- Fixed body of a 5:1 planetary reducer. It provides the ring teeth and carries both output bearings.
- Datum: main axis and the machine's seat; plus is toward the output.
- Machine: bore 64 H7 from 0 to +7, seat for an 86 mm flange, eight M4 threads on a 79 circle.
- Planets: three, 36 teeth, normal module 0.5, 20 degrees, 12 degrees left-hand, 14.5 wide, centred at −7.25, axes at radius 15.335.
- Bearing outer rings: 52 x 7, at +2 to +9 and −16.5 to −23.5. Preload pushes them toward each other; the front one sees up to 2.9 kN radially at peak.
- Output seal: 55 x 7, ahead of the front bearing.
- Cover: joint at −21.5, twelve M3 screws on a 62 circle, O-ring 52 x 1.5 round the bearing.
- Ring torque: 48 N m rated, 144 N m in a stop.
- The shop cannot grind teeth.
- 1,500 a year.

The planets' orbit and size fix a ring of 96 teeth. I cut them into the body itself, so one piece of toughened 42CrMo4 hollow bar holds teeth and bearing seats on one axis.

The teeth fill the whole 18.5 mm between the bearings, and their ends become the shoulders. Outside the tooth roots, 0.84 mm of unbroken land remains for each outer ring, less the ring's own broken edge. Reliefs 0.8 mm wide let the seats be ground up to these shoulders.

The teeth are shaped on the lathe with the front seats. They are nitrided, because a hotter treatment would distort teeth that cannot be ground afterwards.

The rear seat is only 3.8 mm long; less its broken edge, it reaches just to the ball plane, 3.5 mm from the shoulder. Behind it, a recess 56 across and 1.2 deep squeezes the 1.5 mm O-ring by a fifth. It leaves 1.5 mm of wall to the cover threads. The 4 mm flange has eight 4.5 mm holes.

The part in CadQuery (millimetres):

```python
"""Ring housing. The main axis is z, with +z toward the output; z = 0 is the output end, so the machine's seat, the brief's datum, lies at z = -16.5."""

import math
import cadquery as cq

EDGE = 0.3  # broken edge
LEAD_IN = 0.5  # chamfer of a bore or shaft end that takes another piece
RELIEF_W, SEAT_RELIEF_W, RELIEF_DEPTH = 1, 0.8, 0.2  # relief at the shoulder of a journal and of a bearing's seat
DRILL_POINT = 140
PITCH = {3: 0.5, 4: 0.7, 5: 0.8, 8: 1.25}  # ISO metric coarse
CLEARANCE = {3: 3.4, 4: 4.5, 5: 5.5}  # ISO 273, medium
TAP_ROOM = 2  # pitches drilled beyond the tap's tip
MOUTH = 0.2  # chamfer at the mouth of a hole
MODULE, PRESSURE_ANGLE, HELIX = 0.5, 20, 12  # in the normal section
SUN_TEETH = 24
PLANET_TEETH = 36
RING_TEETH = SUN_TEETH + 2 * PLANET_TEETH
PLANET_HAND = -1
RING_THINNING = 0.004
ADDENDUM = MODULE
DEDENDUM = 1.25 * MODULE
FACE_MODULE = MODULE / math.cos(math.radians(HELIX))
FACE_ANGLE = math.atan(math.tan(math.radians(PRESSURE_ANGLE)) / math.cos(math.radians(HELIX)))
RING_D = RING_TEETH * FACE_MODULE
RING_W = 18.5
MAIN_OD = 52
OUT_SEAL_OD = 55
MAIN_SEAT_D = MAIN_OD - 0.005  # K6
HOUSING_L = 38
NOSE_D, NOSE_L = 62, 8.5
PILOT_D, PILOT_L = 64, 7
FLANGE_D, FLANGE_T, FLANGE_FROM = 86, 4, 16.5
MOUNT_CIRCLE, MOUNT_HOLES, MOUNT_HOLE_D = 79, 8, CLEARANCE[4]
BAND_D = 70
BAND_GROOVE_D, BAND_GROOVE_W, BAND_GROOVE_FROM = 67, 3, 22  # behind the flange
SEAL_SEAT_DEPTH, RING_FROM = 7.2, 14.5
RING_TO = RING_FROM + RING_W
RING_TIP_D, RING_ROOT_D = RING_D - 2 * ADDENDUM, RING_D + 2 * DEDENDUM
O_RING_SEAT_D, O_RING_SEAT_DEPTH = 56, 1.2  # the cover squeezes the cord by a fifth
COVER_SCREW, COVER_SCREWS, COVER_SCREW_CIRCLE, COVER_THREAD_L = 3, 12, 62, 7.5
HOUSING_OUTSIDE = [
    (NOSE_D, 0, LEAD_IN), (NOSE_D, -NOSE_L), (PILOT_D, PILOT_L - FLANGE_FROM), (PILOT_D, -FLANGE_FROM),
    (FLANGE_D, -FLANGE_FROM, EDGE), (FLANGE_D, -FLANGE_FROM - FLANGE_T, EDGE), (BAND_D, -FLANGE_FROM - FLANGE_T), (BAND_D, -HOUSING_L, LEAD_IN)]
HOUSING_INSIDE = [
    (OUT_SEAL_OD, 0, LEAD_IN), (OUT_SEAL_OD, -SEAL_SEAT_DEPTH), (MAIN_SEAT_D, -SEAL_SEAT_DEPTH, EDGE), (MAIN_SEAT_D, -RING_FROM),
    (RING_TIP_D, -RING_FROM, EDGE), (RING_TIP_D, -RING_TO, EDGE), (MAIN_SEAT_D, -RING_TO),
    (MAIN_SEAT_D, O_RING_SEAT_DEPTH - HOUSING_L, EDGE), (O_RING_SEAT_D, O_RING_SEAT_DEPTH - HOUSING_L), (O_RING_SEAT_D, -HOUSING_L)]
PILOT_RELIEF = (PILOT_D - 2 * RELIEF_DEPTH, PILOT_D, RELIEF_W - FLANGE_FROM, RELIEF_W)
BAND_GROOVE = (BAND_GROOVE_D, BAND_D, -BAND_GROOVE_FROM, BAND_GROOVE_W)
FRONT_SEAT_RELIEF, REAR_SEAT_RELIEF = ((MAIN_OD + 2 * RELIEF_DEPTH, MAIN_SEAT_D, z, SEAT_RELIEF_W) for z in (SEAT_RELIEF_W - RING_FROM, -RING_TO))


def polar(radius, angle):
    return radius * math.cos(math.radians(angle)), radius * math.sin(math.radians(angle))


def turned(outside, inside):
    """A turned piece between two outlines of (diameter, z) or (diameter, z, chamfer)."""
    corners = outside + inside[::-1]
    points = []
    for i, (d, z, *size) in enumerate(corners):
        corner = cq.Vector(d / 2, z)
        if not size:
            points.append(corner)
            continue
        for near in (corners[i - 1], corners[(i + 1) % len(corners)]):
            side = cq.Vector(near[0] / 2, near[1]) - corner
            points.append(corner + side.normalized() * size[0])
    return cq.Workplane("XZ").polyline(points).close().revolve(360, (0, 0, 0), (0, 1, 0))


def turned_groove(floor, lands, z, width):
    return turned([(lands, z), (lands, z - width)], [(floor, z), (floor, z - width)])


def point_length(d, angle=DRILL_POINT):
    return d / 2 / math.tan(math.radians(angle / 2))


def tap_drill(thread):
    return thread - PITCH[thread]


def drill_depth(thread, length):
    return length + TAP_ROOM * PITCH[thread]


def tapped_hole(thread, length):
    """What a hole takes away, from its mouth at the origin down along -z."""
    core, depth = tap_drill(thread), drill_depth(thread, length)
    return turned(
        [(thread + 2 * MOUTH, 0), (thread, -MOUTH), (thread, -length), (core, -length), (core, -depth), (0, -depth - point_length(core))],
        [(0, 0)])


def twist(teeth, hand, length):
    """Degrees that a helical gear's section turns over a length."""
    return hand * math.degrees(2 * length * math.tan(math.radians(HELIX)) / (teeth * FACE_MODULE))


def half_tooth(teeth, radius, thinning):
    """Degrees from the middle of an involute tooth to its flank."""
    pressure = math.acos(min(1, teeth * FACE_MODULE / 2 * math.cos(FACE_ANGLE) / radius))
    return math.degrees((math.pi / 2 - thinning / FACE_MODULE) / teeth + math.tan(FACE_ANGLE) - FACE_ANGLE - math.tan(pressure) + pressure)


def helical_gear(teeth, foot, tip, crest, thinning, hand, z, length):
    """Involute teeth between the radii foot and tip, rounded up to crest, run along their helix from z; it overruns both ends a little."""
    step, middle = 360 / teeth, (foot + tip) / 2
    at_foot, at_middle, at_tip = (half_tooth(teeth, r, thinning) for r in (foot, middle, tip))
    section = (
        cq.Workplane("XY", origin=(0, 0, z - EDGE / 2))
        .transformed(rotate=(0, 0, twist(teeth, hand, -EDGE / 2)))
        .moveTo(*polar(foot, -at_foot))
    )
    for k in range(teeth):
        a = step * k
        section = (
            section
            .threePointArc(polar(middle, a - at_middle), polar(tip, a - at_tip))
            .threePointArc(polar(crest, a), polar(tip, a + at_tip))
            .threePointArc(polar(middle, a + at_middle), polar(foot, a + at_foot))
            .threePointArc(polar(foot, a + step / 2), polar(foot, a + step - at_foot))
        )
    run = length + EDGE
    return section.close().twistExtrude(run, twist(teeth, hand, run), combine=False)


housing = turned(HOUSING_OUTSIDE, HOUSING_INSIDE)
for groove in (PILOT_RELIEF, BAND_GROOVE, FRONT_SEAT_RELIEF, REAR_SEAT_RELIEF):
    housing = housing.cut(turned_groove(*groove))

housing = (
    housing.copyWorkplane(cq.Workplane("XY", origin=(0, 0, -FLANGE_FROM)))
    .polarArray(MOUNT_CIRCLE / 2, 0, 360, MOUNT_HOLES)
    .cskHole(MOUNT_HOLE_D, MOUNT_HOLE_D + 2 * MOUTH, 90, FLANGE_T)
)

rear_face = cq.Plane(origin=(0, 0, -HOUSING_L), xDir=(1, 0, 0), normal=(0, 0, -1))
cover_hole = tapped_hole(COVER_SCREW, COVER_THREAD_L).val()
housing = (
    housing.copyWorkplane(cq.Workplane(rear_face))
    .polarArray(COVER_SCREW_CIRCLE / 2, 0, 360, COVER_SCREWS)
    .cutEach(lambda loc: cover_hole.moved(loc), True)
)

# The ring gear's gaps have the form of an outside gear's teeth, with a full round root; the ring's two ground ends are the bearings' shoulders.
inner = RING_D / 2 - DEDENDUM
gaps = helical_gear(RING_TEETH, inner, RING_D / 2 + ADDENDUM, RING_ROOT_D / 2, -RING_THINNING, PLANET_HAND, -RING_TO, RING_W)
housing = housing.cut(gaps)

result = housing
```
